Needed: 80,000 gears a year that turn a toy motor's drive through 90 degrees and pass it on to a spur gear. Heights are measured from the motor shaft's axis, which crosses this gear's axis.

- It runs free on a fixed 2 mm steel pin.
- Driver: acetal pinion, 8 teeth, module 0.5, 5.3 mm over the tips, lying 4.7 to 9.7 mm from this gear's axis. The reduction is 3:1.
- Driven: acetal spur gear, 33 teeth, module 0.5, profile shift -0.3, 17.4 mm over the tips, on a centre 11.5 mm away, between heights -1.0 and 1.4 mm.
- Below, a 4.2 mm boss and a small pad at 6.5 mm radius, under the pinion, both end at -4.33 mm.
- Above, another gear's hub starts at 1.75 mm.
- Torque up to 4.8 mN m; about 2,000 rpm; greased.

The brief asks for two gears in one. A 3:1 reduction from eight teeth gives 24 crown teeth. The 11.5 mm centre distance at module 0.5 means 46 teeth in all, so the spur part has 13.

Both neighbours are acetal, so this gear is nylon; unlike plastics wear better together. All teeth face the same way, so one mould half forms them and the other side stays flat.

That flat side matters. The pinion pushes the gear away, onto the boss and the pad, 0.03 mm below it. The disc is 14.6 mm across and 1.45 mm thick. The crown teeth run from 6 to 7.1 mm radius and drop from 1.2 to 1 mm high, with a wider root further out, to follow the pinion.

The spur part rises to 1.6 mm, past the full face of the driven gear, and leaves 0.15 mm below the hub above. The bore is 2.2 mm for free running. At 4.8 mN m the spur teeth carry 4.8 / 3.25 = 1.5 N.

The part in CadQuery (millimetres):

```python
"""Crown gear."""

from math import acos, cos, degrees, pi, radians, sin, tan
import cadquery as cq

MODULE, PRESSURE, BACKLASH, SHIFT = 0.5, 20, 0.05, 0.3
CROWN_TEETH = 24
SMALL_TEETH = 13
CROWN_TOOTH = [(6, 0.59, 0.15, 1.2), (6.5, 0.78, 0.14, 1.1), (7.1, 0.86, 0.15, 1)]
LONG_ADDENDUM = 1.2  # of the driven gear, which stays in mesh when play and moulding move the two gears 0.35 apart
PIN_D = 2
RUNNING = 0.2
CROWN_Z = (-4.3, -2.85, 1.6)  # underside, top of the wheel, top of the small gear


def polar(r, angle):
    return r * cos(radians(angle)), r * sin(radians(angle))


def toothed(plane, teeth, shift, addendum=1, dedendum=1.25):
    """An involute outline with one tooth on +x."""
    pitch_r, angle = MODULE * teeth / 2, radians(PRESSURE)
    base, tip, root = pitch_r * cos(angle), pitch_r + MODULE * (addendum + shift), pitch_r + MODULE * (shift - dedendum)
    thick = MODULE * (pi / 2 + 2 * shift * tan(angle)) - BACKLASH

    def half(r):
        a = acos(min(1, base / r))
        return degrees(thick / 2 / pitch_r + tan(angle) - angle - tan(a) + a)

    foot = max(base, root)
    middle = (foot + tip) / 2
    step = 360 / teeth
    outline = plane.moveTo(*polar(root, -half(root)))
    for k in range(teeth):
        mid = k * step
        if foot > root:
            outline = outline.lineTo(*polar(foot, mid - half(foot)))
        outline = (
            outline.threePointArc(polar(middle, mid - half(middle)), polar(tip, mid - half(tip)))
            .lineTo(*polar(tip, mid + half(tip)))
            .threePointArc(polar(middle, mid + half(middle)), polar(foot, mid + half(foot)))
        )
        if foot > root:
            outline = outline.lineTo(*polar(root, mid + half(root)))
        outline = outline.lineTo(*polar(root, mid + step - half(root)))
    return outline.close()


def small_gear(z0, z1):
    plane = cq.Workplane("XY", origin=(0, 0, z0))
    return toothed(plane, SMALL_TEETH, SHIFT, dedendum=LONG_ADDENDUM + 0.3).extrude(z1 - z0)


def make_crown_gear():
    low, web, top = CROWN_Z
    sections = [
        cq.Wire.makePolygon(
            [
                cq.Vector(r, -root, web),
                cq.Vector(r, root, web),
                cq.Vector(r, tip, web + high),
                cq.Vector(r, -tip, web + high),
            ],
            close=True,
        )
        for r, root, tip, high in CROWN_TOOTH
    ]
    tooth = cq.Workplane(obj=cq.Solid.makeLoft(sections, True))
    part = cq.Workplane("XY", origin=(0, 0, low)).circle(CROWN_TOOTH[-1][0] + 0.2).extrude(web - low)
    for k in range(CROWN_TEETH):
        part = part.union(tooth.rotate((0, 0, 0), (0, 0, 1), 360 * k / CROWN_TEETH))
    part = part.union(small_gear(web, top))
    return part.faces(">Z").workplane(origin=(0, 0, top)).hole(PIN_D + RUNNING)


result = make_crown_gear()
```
